Join a chiller's rear coolant connections in one part; 1,500 a year. Datum: the return port's axis and the rear panel's inner face.

- **Ports:** return at 0, supply 77 mm below. Each is a 19.8 mm steel tail reaching 22.5 mm in, with an O-ring round it and a 15 × 17.5 mm check valve behind it.
- **Relief valve:** 126 mm below, set from the rear. M20 bonnet, 16 mm stem, 14 mm poppet on a 10 mm seat; it spills supply into return.
- **Hoses:** return leaves downwards and pump feed enters from the right, both G1/2. The gauge is below, G1/4.
- **Supply side, from the right:** a G1/8 temperature probe, and a G1/4 air bleed at the highest point.
- **Support:** a bracket face 16 mm to the right, M5 bolts 47.3 mm in, 21 and 97 mm below. The frame is 18 mm to the left, but only as far as 34.5 mm in. Studs above and below each port reach 8.5 mm in.

Water or glycol at 10 °C upwards, 12.5 L/min, at most 6 bar. The outside should sweat little. No mould.

Seven connections, two check valves and a relief valve meet here. A solid block with drilled passages holds them all, and needs no mould.

I mill it from acetal, 32 × 113 × 162 mm. Acetal bears water and glycol, machines cleanly and conducts heat poorly, so it sweats less than brass.

Two upright galleries, 27 mm apart, carry supply and return. The relief bore crosses the supply gallery just before its seat and ends in the return gallery, so a lifted poppet spills directly. Every passage is straight, and the fitting in its mouth closes it; there are no plugs to leak.

On the supply side the feed enters low, the probe sits above it and the bleed at the top. Air rises out, and flow to the bleed passes the probe. The gallery is drilled 93 mm deep, so its point ends 0.5 mm below the bleed's axis. At 105 mm it would end 11.5 mm above that axis and keep about 1 cm³ of air. The upper half of the bleed's own bore still keeps about 0.4 cm³, in front of its 8 mm long fitting.

The ports' tails only plug into 20 mm sockets, so a spanner on a port doesn't twist the plastic. The thinnest wall beside a G1/2 thread is 4.5 mm: 0.6 × 21 / 9 = 1.4 MPa at 6 bar. Two M5 bolts pass right through, so their pull needs no thread in the acetal.

The model, in build123d:

```python
"""Manifold, drawn where it sits in the cabinet: the return port's axis is at x = -171, z = 605, and the rear panel's inner face at y = 2.7.
Seen from the rear, x points right, y inward and z up."""

from build123d import *

RIGHT = (1, 0, 0)
LEFT = (-1, 0, 0)
FORE = (0, 1, 0)
UP = (0, 0, 1)
CUT = Mode.SUBTRACT
FOOTED = (Align.CENTER, Align.CENTER, Align.MIN)
POINT = 0.3  # length of a drill's point, of its diameter
SKIN = 1.2
FRAME = 1.5
PLATE = 2
G_1_2 = (20.955, 1.814)
G_1_4 = (13.157, 1.337)
G_1_8 = (9.728, 0.907)
M20 = (20, 1.5)
PORT_X = -171
RETURN_Z = 605
SUPPLY_Z = 528
RELIEF_Z = 479
PORT_BORE = 13
PORT_SOCKET = 20
PORT_TAIL = 22.5
CHECK_D, CHECK_L = 15, 17.5  # check valves behind the ports keep raised hoses from draining back
BLOCK_X, BLOCK_Y, BLOCK_Z = (PORT_X - 16, PORT_X + 16), (12, 125), (458, 620)
SUPPLY_Y_GALLERY = 83
RETURN_Y_GALLERY = 110
FEED_Z = 503
BLEED_Z = 555
STEM_BORE, POPPET_BORE, SEAT_D, SEAT_Y = 16, 14, 10, 92
STEM_IN = 2
SPRING_Y = 41
BONNET_L = 12
STEP_Y = SPRING_Y + STEM_IN - 0.3


def at(point, axis=UP, x_dir=None):
    """The place whose z axis is axis."""
    return Location(Plane(point, x_dir=x_dir or (FORE if axis[0] else RIGHT), z_dir=axis))


def block(x, y, z, mode=Mode.ADD):
    """A box between two values on each axis."""
    with Locations((sum(x) / 2, sum(y) / 2, sum(z) / 2)):
        Box(abs(x[1] - x[0]), abs(y[1] - y[0]), abs(z[1] - z[0]), mode=mode)


def rod(point, axis, d, length, mode=Mode.ADD):
    with Locations(at(point, axis)):
        Cylinder(d / 2, length, align=FOOTED, mode=mode)


def turned(*profile):
    """A round piece from its outline of (diameter, z)."""
    with BuildPart() as piece:
        with BuildSketch(Plane.XZ):
            with BuildLine():
                Polyline(*[(d / 2, z) for d, z in profile], close=True)
            make_face()
        revolve(axis=Axis.Z)
    return piece.part


MANIFOLD_BOLTS = [at((BLOCK_X[1] + PLATE, 50, z), RIGHT) for z in (508, 584)]
TAIL_END = SKIN + FRAME + PORT_TAIL - BLOCK_Y[0]
CHECK_FLOOR = TAIL_END + CHECK_L + 0.6
PORT_STEPS = [(PORT_SOCKET + 2, 0.5, None), (PORT_SOCKET, TAIL_END + 0.8, None), (CHECK_D, CHECK_FLOOR, None)]
DRILLINGS = [((PORT_X, BLOCK_Y[0], RETURN_Z), FORE, [*PORT_STEPS, (PORT_BORE, RETURN_Y_GALLERY - BLOCK_Y[0] + 7, None)]),
             ((PORT_X, BLOCK_Y[0], SUPPLY_Z), FORE, [*PORT_STEPS, (PORT_BORE, SUPPLY_Y_GALLERY - BLOCK_Y[0] + 7, None)]),
             ((PORT_X, BLOCK_Y[0], RELIEF_Z), FORE, [(18.5, BONNET_L + 4.5, M20), (STEM_BORE, STEP_Y - BLOCK_Y[0], None), (POPPET_BORE, SEAT_Y - BLOCK_Y[0] - POINT * (POPPET_BORE - SEAT_D), None), (SEAT_D, RETURN_Y_GALLERY - BLOCK_Y[0] - 1, None)]),
             ((PORT_X, RETURN_Y_GALLERY, BLOCK_Z[0]), UP, [(19.1, 18, G_1_2), (12, RETURN_Z - BLOCK_Z[0], None)]),
             ((PORT_X, SUPPLY_Y_GALLERY, BLOCK_Z[0]), UP, [(11.8, BLEED_Z - BLOCK_Z[0] - 4, G_1_4)]),  # its point ends just below the bleed's axis, so that it keeps no air
             ((BLOCK_X[1], SUPPLY_Y_GALLERY, FEED_Z), LEFT, [(19.1, 19, G_1_2)]),
             ((BLOCK_X[1], SUPPLY_Y_GALLERY, SUPPLY_Z), LEFT, [(8.8, 14, G_1_8)]),
             ((BLOCK_X[1], SUPPLY_Y_GALLERY, BLEED_Z), LEFT, [(11.8, 14, G_1_4)]),
             *[((BLOCK_X[1], bolt.position.Y, bolt.position.Z), LEFT, [(5.5, BLOCK_X[1] - BLOCK_X[0] + 0.5, None)]) for bolt in MANIFOLD_BOLTS]]
THREAD_DEPTH = {G_1_2: 15, M20: BONNET_L + 2, G_1_4: 11, G_1_8: 9.5}

with BuildPart() as manifold:
    block(BLOCK_X, BLOCK_Y, BLOCK_Z)
    for mouth, way, steps in DRILLINGS:
        for d, depth, thread in steps:
            add(at(mouth, way) * turned((0, 0), (d, 0), (d, depth), (0, depth + POINT * d)), mode=CUT)
            if thread:
                rod(mouth, way, thread[0], THREAD_DEPTH[thread], CUT)

result = manifold.part
```
